Inside a thin flexing steel cup, something must spread the force of eight M6 cap screws (heads 10 mm across and 6 mm high, on a 30 mm circle, 17 kN each) over the cup's floor and centre the cup on the output ring behind it. Taking the floor's inner face as zero, the floor is solid out to 38 mm diameter and 3 mm thick, but beyond 38 mm it is a diaphragm that must not be touched; cup and output ring both have a 20 mm bore, eight 3 mm dowels on 28 mm, midway between the screws, stand 1.5 mm proud of the floor, and a rotating cam ends 11.5 mm in front. The output ring's bore is open to the outside, so grease must be stopped here; 5,000 are wanted each year.

Screw heads reach 40 mm across while only 38 mm of floor may be pressed. The ring is therefore 41 mm in diameter, with a 1.5 mm round on its lower edge that brings the contact back to 38 mm.

Under each head the pressure is 17,000/(π/4 × (10² - 6.4²)) = 367 MPa, which plain C45 bears. It is turned from bar and drilled. At 4 mm thick, with 6 mm heads on top, it leaves 1.5 mm to the cam.

A 19.97 mm spigot, 6 mm long, reaches 3 mm through the cup and 3 mm into the output ring, and so centres one on the other. The 14 mm bore stops 3 mm short of the spigot's end, and this closed floor keeps the grease in. Blind holes of 3.2 mm, 2 mm deep, slip over the dowel ends and set the ring's angle, so that its screw holes line up.

The part in CadQuery (millimetres):

```python
"""Clamp ring. z = 0 bears on the cup's floor and z points to the output ring, so the screw heads sit on the face at z = -4."""

import cadquery as cq

EDGE = 0.3
LEAD = 0.5
SLIP = 0.03  # play of a locating spigot
BOSS_D = 38
CENTRE_BORE = 20  # H7, in cup and output ring
CUP_SCREW_PCD, CUP_SCREW_COUNT, CUP_SCREW_HOLE = 30, 8, 6.4
DOWEL_PCD = 28
DOWEL_COUNT = 8
STAGGER = 180 / CUP_SCREW_COUNT  # the dowels lie midway between the cup screws
CLAMP_D, CLAMP_T, CLAMP_BORE, CLAMP_SPIGOT_L = 41, 4, 14, 6
CLAMP_FLOOR = 3  # the bore ends here, so that the spigot shuts the grease in
CLAMP_ROUND = (CLAMP_D - BOSS_D) / 2  # keeps the edge off the diaphragm
CLOCK_HOLE, CLOCK_DEPTH = 3.2, 2  # the dowels' ends clock the ring


spigot = (
    cq.Workplane("XY")
    .circle((CENTRE_BORE - SLIP) / 2)
    .extrude(CLAMP_SPIGOT_L)
    .faces(">Z").edges().chamfer(LEAD)
)

ring = (
    cq.Workplane("XY")
    .circle(CLAMP_D / 2)
    .extrude(-CLAMP_T)
    .faces(">Z").edges().fillet(CLAMP_ROUND)
    .union(spigot)
    .faces("<Z").workplane().hole(CLAMP_BORE, CLAMP_T + CLAMP_FLOOR)
    .faces("<Z").edges().chamfer(EDGE)
)

ring = (
    ring.copyWorkplane(cq.Workplane("XY"))
    .polarArray(CUP_SCREW_PCD / 2, 0, 360, CUP_SCREW_COUNT)
    .hole(CUP_SCREW_HOLE)
)
ring = (
    ring.copyWorkplane(cq.Workplane("XY"))
    .polarArray(DOWEL_PCD / 2, STAGGER, 360, DOWEL_COUNT)
    .hole(CLOCK_HOLE, CLOCK_DEPTH)
)

result = ring
```
